A laboratory stand has a plug-in pole, which this part draws onto its socket and holds there. Heights are from the deck.

- The socket has a male thread M36 x 1.5 from 2.65 to 10 mm.
- The pole's foot stands on the socket with a flange 34 mm across, from 10 to 14 mm.
- Above the flange rises the pole, 26 mm across. Three flush screw heads lie in it at 19 mm, in countersinks 7.7 mm wide, and should be hidden in use.
- The part must slide along the pole and be tightened by hand, without tools.
- The pole's foot sees up to 8 N m of bending.
- Keep within 28 mm of the pole's axis.
- Indoor use, with occasional splashes of solvent and oil.
- 200 a year.

Bending of 8 N m tries to lift the flange about its rim. Taken at 17 mm, that is about 470 N, which a ring nut carries easily. I turn it from aluminium bar and anodise it.

The thread is 8 mm long, of which 7 mm overlaps the socket's. Above it an inner shoulder, 11 mm from the lower end, presses on the flange. The lower end then stays 3 mm clear of the deck, so the nut always tightens on the flange and never on the deck.

The bore above the shoulder is 26.5 mm and slides freely on the pole. It carries on 12 mm past the shoulder to hide the screw heads: their countersinks reach 19 + 3.9 = 22.9 mm from the deck, and the bore's 2.5 mm chamfer begins at 23.5 mm. That sets the collar's length of 23 mm; at 20 mm the chamfer would begin at 20.5 mm, and the countersinks' upper 2.4 mm would show from above. Outside, 42 mm leaves 3 mm of wall over the thread and gives the hand a good grip; the rim is knurled.

CAD program (CadQuery, mm):

```python
"""Pole collar. The knurled ring nut that draws the pole's foot onto its socket.

The part's z = 0 is its lower end, 3 mm above the deck; DECK, COLLAR_Z and POLE_Z are heights above the bench. The knurl is not drawn.
"""

import cadquery as cq

DECK = 79
RING_M = 36
SOCKET_H = 10
FOOT_FLANGE = (34, 4)
COLLAR_D, COLLAR_Z, COLLAR_H = 42, 82, 23  # high enough for the straight bore to hide the pole's screw heads
POLE_D = 26
POLE_Z = DECK + SOCKET_H + FOOT_FLANGE[1]

shoulder = POLE_Z - COLLAR_Z
section = [(RING_M, 0), (COLLAR_D, 0), (COLLAR_D, COLLAR_H), (POLE_D + 0.5, COLLAR_H), (POLE_D + 0.5, shoulder),
           (RING_M - 1.5, shoulder), (RING_M - 1.5, 8), (RING_M, 8)]  # (diameter, z)

inner = cq.selectors.RadiusNthSelector(0)
outer = cq.selectors.RadiusNthSelector(-1)

collar = (
    cq.Workplane("XZ")
    .polyline([(d / 2, z) for d, z in section])
    .close()
    .revolve(360, (0, 0, 0), (0, 1, 0))
    .faces("<Z").edges(outer).chamfer(0.8)
    .faces(">Z").edges(outer).chamfer(1.2)
    .faces(">Z").edges(inner).chamfer(2.5)
)

result = collar
```
